This part joins and separates the two chambers of an air-driven vane drive. Take z rearward from its front rim, x and y from the shaft's axis.

In front, a 63.93 mm spigot enters 3.5 mm, with its own O-ring. Behind, a housing with a 64 mm socket has its rim at z = 24 and its floor at 27.5; seal that joint with a 51 x 1 O-ring. Vanes sweep 49 mm rounds, 20 mm wide with 7 mm corners, centred on z = 3.5 and 27.5. The 23 mm sleeves on their hubs seal against the walls round the shaft.

A 13.8 mm splined shaft passes through, as do two 3 mm pins at x = ±4.4, y = -16.3 and six M3 screws on a 58.5 mm circle, one at +y. At x = -28.9 a 2 m6 dowel enters 4.5 mm from the front, and another must stand out 4.5 mm behind.

Dividers stand at -y, and the blades stop 44 degrees either side. Each side's air, 80 cm3/s at up to 10 bar, must reach the same side of the other chamber. Stay within 80 mm square. We need 1,500 a year.

The two chambers meet the joints at mid-width, so this part is two open bowls back to back. Both can be turned from round bar, one from each end, with the 7 mm corners in plain reach. I use 6061-T6, anodised.

A 4 mm partition remains between the bowls. It has a 14.4 mm hole for the shaft and 3.1 mm holes that support the pins halfway.

Two 2.5 mm ducts carry the air, 22.5 degrees either side of the divider. That is about midway to the blades' end positions, so no seal crosses them. 80 cm3/s through 4.9 mm2 is 16 m/s.

The rear spigot is 63.93 mm and its end carries the O-ring groove, 0.75 mm deep. The outer seam stays 0.1 mm open, so the screws clamp the faces next to the chamber. The rear dowel is pressed into a reamed seat; the front one slips into a 2.1 mm hole.

The part in build123d (millimetres):

```python
"""Middle housing. Origin in its front rim."""

from math import cos, radians, sin, tan
from build123d import *

body_d = 68
front_joint_z = 13.5
rear_joint_z = 37.5
edge_break = 0.3
lead_in = 0.4
countersink = 0.15  # a side, beyond the hole
pin_sink = 0.3  # lead-in where a pin goes in
drill_angle = 140
chamber_d = 49
chamber_w = 20
chamber_corner = 7
spigot_d = 64
spigot_h = 3.5
spigot_play = 0.07  # on the diameter, before anodising
seam_gap = 0.1  # at the outer seam: the screws close the inner faces, so that no air passes the lips there
joint_ring_d, joint_cord = 51, 1
joint_groove_w, joint_groove_depth = 1.5, 0.75
shaft_gap = 0.2  # radial, beyond the shaft's widest land, 14 mm; the 13.8 mm splines that pass here have 0.3
middle_len = rear_joint_z - front_joint_z
screw_count = 6
screw_circle_d = 58.5
screw_hole_d = 3.4
pin_room = 0.6  # under a pin, which is pressed in to its height whatever its length
pin_slip_d = 3.1
ream_run_out = 0.6
dowel_depth = 5.5
dowel_seat_d, dowel_pilot_d, dowel_slip_d = 2, 1.8, 2.1  # the seat is reamed H7, and anodising closes it by 0.01
dowel_circle_d = 57.8  # one and a half diameters inside the spigot's edge, and clear of the O-ring's groove
divider_pin_x, divider_pin_y = 4.4, 16.3
air_angle = 22.5  # ports and ducts lie this far to each side of the dividers
duct_d = 2.5
duct_r = 20.5
front_land_d = 14


def polar(r, angle):
    """The point at radius r, so many degrees round from the top."""
    return (-r * sin(radians(angle)), r * cos(radians(angle)))


screw_spots = [polar(screw_circle_d / 2, 360 / screw_count * k) for k in range(screw_count)]
dowel_spot = polar(dowel_circle_d / 2, 90)
pin_spots = [(side * divider_pin_x, -divider_pin_y) for side in (-1, 1)]
air_angles = [180 - air_angle, 180 + air_angle]
duct_spots = [polar(duct_r, angle) for angle in air_angles]


def drill_point(d):
    return d / 2 / tan(radians(drill_angle / 2))


def half_section(*points):
    """A sketch through (radius, z) points, to be revolved about Z."""
    with BuildSketch(Plane.XZ) as sketch:
        Polygon(*points, align=None)
    return sketch.sketch


def blind_hole(d, depth, pilot_d=None, pilot_depth=None, sink=countersink):
    """A countersunk hole down -Z: d to depth, then its pilot drill's diameter and point."""
    steps = [(pilot_d / 2, -depth), (pilot_d / 2, -pilot_depth)] if pilot_d else []
    tip = (pilot_depth or depth) + drill_point(pilot_d or d)
    with BuildPart() as hole:
        revolve(half_section((0, sink), (d / 2 + 2 * sink, sink), (d / 2, -sink), (d / 2, -depth), *steps, (0, -tip)), Axis.Z)
    return hole.part


def through_hole(d, length, sink=countersink):
    """A hole from z = 0 to length, countersunk at both ends."""
    mouth = d / 2 + 2 * sink
    with BuildPart() as hole:
        revolve(half_section((0, -sink), (mouth, -sink), (d / 2, sink), (d / 2, length - sink), (mouth, length + sink), (0, length + sink)), Axis.Z)
    return hole.part


def pressed_pin_hole(seat_d, pilot_d, depth):
    """Reamed for an m6 pin."""
    return blind_hole(seat_d, depth + pin_room, pilot_d, depth + pin_room + ream_run_out, pin_sink)


def chamber():
    """The room that one vane sweeps, about its middle."""
    with BuildPart() as room:
        Cylinder(chamber_d / 2, chamber_w)
        fillet(room.edges().filter_by(GeomType.CIRCLE), chamber_corner)
    return room.part


def spigot_profile(z):
    """(radius, z) from the outside of the body over the seam at z to the joint face on the spigot's end."""
    r, seam = (spigot_d - spigot_play) / 2, z - seam_gap
    return [(body_d / 2, seam - edge_break), (body_d / 2 - edge_break, seam), (r, seam), (r, z + spigot_h - lead_in), (r - lead_in, z + spigot_h)]


def socket_profile():
    """(radius, z) from the mouth of the spigot's seat, at 0, to the joint face in its floor."""
    return [(spigot_d / 2 + lead_in, 0), (spigot_d / 2, lead_in), (spigot_d / 2, spigot_h)]


def socket():
    with BuildPart() as room:
        revolve(half_section((0, 0), *socket_profile(), (0, spigot_h)), Axis.Z)
    return room.part


def joint_groove():
    """For a housing O-ring, below the joint face at 0."""
    mean_d = joint_ring_d + joint_cord
    return annulus(mean_d - joint_groove_w, mean_d + joint_groove_w, -joint_groove_depth, 0)


def annulus(bore, outside, start, end, chamfered=None):
    """A ring; chamfered picks its inner (0) or outer (-1) edges."""
    with BuildPart() as ring:
        with BuildSketch(Plane.XY.offset(start)):
            Circle(outside / 2)
            Circle(bore / 2, mode=Mode.SUBTRACT)
        extrude(amount=end - start)
        if chamfered is not None:
            chamfer(ring.edges().filter_by(GeomType.CIRCLE).group_by(SortBy.RADIUS)[chamfered], edge_break)
    return ring.part


partition_z = spigot_h + chamber_w / 2
partition_t = middle_len - chamber_w
with BuildPart() as housing:
    revolve(half_section((0, 0), (body_d / 2 - edge_break, 0), (body_d / 2, edge_break), *spigot_profile(middle_len), (0, middle_len + spigot_h)), Axis.Z)
    add(socket(), mode=Mode.SUBTRACT)
    with Locations((0, 0, spigot_h), (0, 0, middle_len + spigot_h)):
        add(chamber(), mode=Mode.SUBTRACT)
    with Locations((0, 0, middle_len + spigot_h)):
        add(joint_groove(), mode=Mode.SUBTRACT)
    # Through the partition: the shaft, the divider pins and the two air ducts
    with Locations((0, 0, partition_z)):
        add(through_hole(front_land_d + 2 * shaft_gap, partition_t), mode=Mode.SUBTRACT)
        with Locations(*pin_spots):
            add(through_hole(pin_slip_d, partition_t, pin_sink), mode=Mode.SUBTRACT)
        with Locations(*duct_spots):
            Cylinder(duct_d / 2, chamber_w, mode=Mode.SUBTRACT)
    # Housing screws and dowels
    with Locations(*[(*spot, spigot_h) for spot in screw_spots]):
        add(through_hole(screw_hole_d, middle_len), mode=Mode.SUBTRACT)
    with Locations(Location((*dowel_spot, spigot_h), (180, 0, 0))):
        add(blind_hole(dowel_slip_d, dowel_depth, sink=pin_sink), mode=Mode.SUBTRACT)
    with Locations((*dowel_spot, middle_len + spigot_h)):
        add(pressed_pin_hole(dowel_seat_d, dowel_pilot_d, dowel_depth), mode=Mode.SUBTRACT)

result = housing.part
```
